- Keeps wires off the toothed belt in a leg joint's drive, and carries a position sensor and the leg's cable above it.
- Datum: joint axis; z outboard, y up the link.
- Pulleys: 42.4 mm across at y = 0 and 34.8 mm at y = -96; tops at z = 57.5.
- Fixing points: gear cap, face at z = 44.5, M3 threads at x = ±26, y = 0; motor plate, face at z = 45, M3 threads at x = ±21, y = -128. The motor plate shifts 1 mm each way in y when the belt is tensioned.
- A magnet ring of 19 mm turns on the axis, z = 58 to 60.5. The sensor's underside belongs at z = 62, held by the screws at x = ±26.
- The cable, about 4.3 mm thick, rises from the axis and runs down to y = -128. It needs tying at two places.
- Drive cover above: inner face at z = 74.
- 400 a year, indoors.

The guard is a bridge over the belt, so its deck and legs are one piece. Loads are small and the legs stand at two heights; laser-sintered PA12 suits that and insulates the wires.

The deck is 2 mm thick from z = 60 to 62, which clears the pulleys by 2.5 mm and puts the sensor at its height. A hole of 22 mm leaves 1.5 mm round the magnet.

Two round legs of 7 mm stand on the gear cap, 1.3 mm clear of the large pulley's flange. The other two stand on the motor plate. They and their holes are slotted by 2 mm, so the guard still fits wherever the motor ends up.

Rims 4 mm high along both edges make a trough for the cable. Pairs of slits at y = -42 and -122 take the cable ties.

The model, in FreeCAD:

```python
"""Belt guard."""

import FreeCAD as App
import Part
from FreeCAD import Vector

CLEAR = {2.5: 2.9, 3: 3.4, 4: 4.5, 5: 5.5, 6: 6.6}
GEAR_CAP_TOP = 44.5
MOTOR_FACE = 42
MOUNT_T = 3
GUARD_Z, GUARD_T, GUARD_HALF, GUARD_EAR, GUARD_FOOT = 60, 2, 20, 26, (21, -128)
GUARD_TIES, BELT_TAKE_UP = (-42, -122), 1
MAGNET_D = 19


def both(points):
    return [(s * x, y) for x, y in points for s in (-1, 1)]


def panel(x0, x1, y0, y1, z0, z1):
    return Part.makeBox(abs(x1 - x0), y1 - y0, z1 - z0, Vector(min(x0, x1), y0, z0))


def disc(d, x, y, z0, z1):
    return Part.makeCylinder(d / 2, z1 - z0, Vector(x, y, z0))


def slot(width, start, end, z0, z1):
    """A round-ended slot from centre to centre, between two heights."""
    a, b = Vector(*start, z0), Vector(*end, z0)
    along = (b - a).normalize() * (width / 2)
    side = Vector(-along.y, along.x, 0)
    wire = Part.Wire([
        Part.Arc(a + side, a - along, a - side).toShape(),
        Part.LineSegment(a - side, b - side).toShape(),
        Part.Arc(b - side, b + along, b + side).toShape(),
        Part.LineSegment(b + side, a + side).toShape(),
    ])
    return Part.Face(wire).extrude(Vector(0, 0, z1 - z0))


GUARD_EARS = both([(GUARD_EAR, 0)])
GUARD_FEET = both([GUARD_FOOT])


def take_up(width, x, y, z0, z1):
    """A slot along which the motor moves to tension the belt."""
    return slot(width, (x, y - BELT_TAKE_UP), (x, y + BELT_TAKE_UP), z0, z1)


top, foot = GUARD_Z + GUARD_T, MOTOR_FACE + MOUNT_T

plate = panel(-GUARD_HALF, GUARD_HALF, GUARD_FOOT[1], GUARD_HALF, GUARD_Z, top)
corners = [e for e in plate.Edges
           if e.BoundBox.ZLength > GUARD_T / 2 and e.CenterOfMass.y > GUARD_HALF - 0.01]
plate = plate.makeFillet(8, corners)
plate = plate.fuse([
    slot(10, *GUARD_EARS, GUARD_Z, top),
    slot(8, *GUARD_FEET, GUARD_Z, top),
]).removeSplitter()

openings = [disc(MAGNET_D + 3, 0, 0, GUARD_Z, top)]
for x, y in both([(3, y) for y in GUARD_TIES]):
    openings.append(panel(x - 1, x + 1, y - 2, y + 2, GUARD_Z, top))
guard = plate.cut(openings)

pads = []
for s in (-1, 1):
    pads.append(panel(s * GUARD_HALF, s * (GUARD_HALF - 1.5), GUARD_TIES[1], -GUARD_HALF, top, top + 4))
pads += [disc(7, *at, GEAR_CAP_TOP, GUARD_Z) for at in GUARD_EARS]
pads += [take_up(7, *at, foot, top) for at in GUARD_FEET]
guard = guard.fuse(pads).removeSplitter()

holes = [disc(CLEAR[3], *at, GEAR_CAP_TOP, top) for at in GUARD_EARS]
holes += [take_up(CLEAR[3], *at, foot, top) for at in GUARD_FEET]
guard = guard.cut(holes).removeSplitter()

result = guard
Part.show(result)
```
